The arm of a small bomb-disposal robot is keyed to the end of its shoulder shaft, and this part keeps the arm from sliding off, in rain and mud. Measured from the arm hub's outer face, the hub is 38 mm across with a 20 mm bore, and the shaft ends 0.5 mm inside that face with an M6 thread 14 mm deep on its axis; all of them turn together, and with the robot on its side, arm and load pull outward with 100 N. Forty are needed a year, and the technician holds the part with a hook spanner, whose pin is 3 mm thick, while undoing it.

The shaft stops 0.5 mm short, so a plain disc pulled down by one M6 screw clamps the hub and never bottoms on the shaft. I make the disc 38 mm across, flush with the hub, so that no step catches a strap or cable. A countersunk head keeps the outside smooth.

The spanner sets the thickness. Six radial holes of 3.5 mm, 4 mm deep, sit at half height in the rim, and 9 mm of thickness leaves 2.75 mm of metal on each side of them. They end well outside the countersink.

With only 100 N to hold, 6061 is ample. The cap is turned from bar with 1 mm chamfers, drilled in a jig and anodised black against the weather.

The part in FreeCAD (millimetres):

```python
"""Foot cap."""

import FreeCAD as App
import Part
from FreeCAD import Vector

HUB_R = 19
HEADS = {"Flat": {3: (6.72, 0, 2), 4: (8.96, 0, 2.5), 6: (13.44, 0, 4)}}  # head's diameter, height, key


def sunk(m, start, end):
    """Clearance hole for an ISO 10642 screw."""
    d = {3: 3.4, 4: 4.5, 6: 6.6}[m]
    wide = HEADS["Flat"][m][0]
    depth = (wide - d) / 2
    bore = Part.makeCylinder(d / 2, start - end, Vector(0, 0, end))
    head = Part.makeCone(d / 2, wide / 2, depth, Vector(0, 0, start - depth))
    return [bore, head]


def cap_holes(depth):
    holes = []
    for a in range(0, 360, 60):
        way = App.Rotation(Vector(0, 0, 1), a).multVec(Vector(1, 0, 0))
        # runs 1 mm out past the rim
        holes.append(Part.makeCylinder(3.5 / 2, depth + 1, way * (HUB_R - depth) + Vector(0, 0, 4.5), way))
    return holes


cap = Part.makeCylinder(HUB_R, 9)
# Square edges get a lead-in.
cap = cap.makeChamfer(1, [e for e in cap.Edges if isinstance(e.Curve, Part.Circle)])
for tool in sunk(6, 9, 0) + cap_holes(4):
    cap = cap.cut(tool)

result = cap.removeSplitter()
Part.show(result)
```
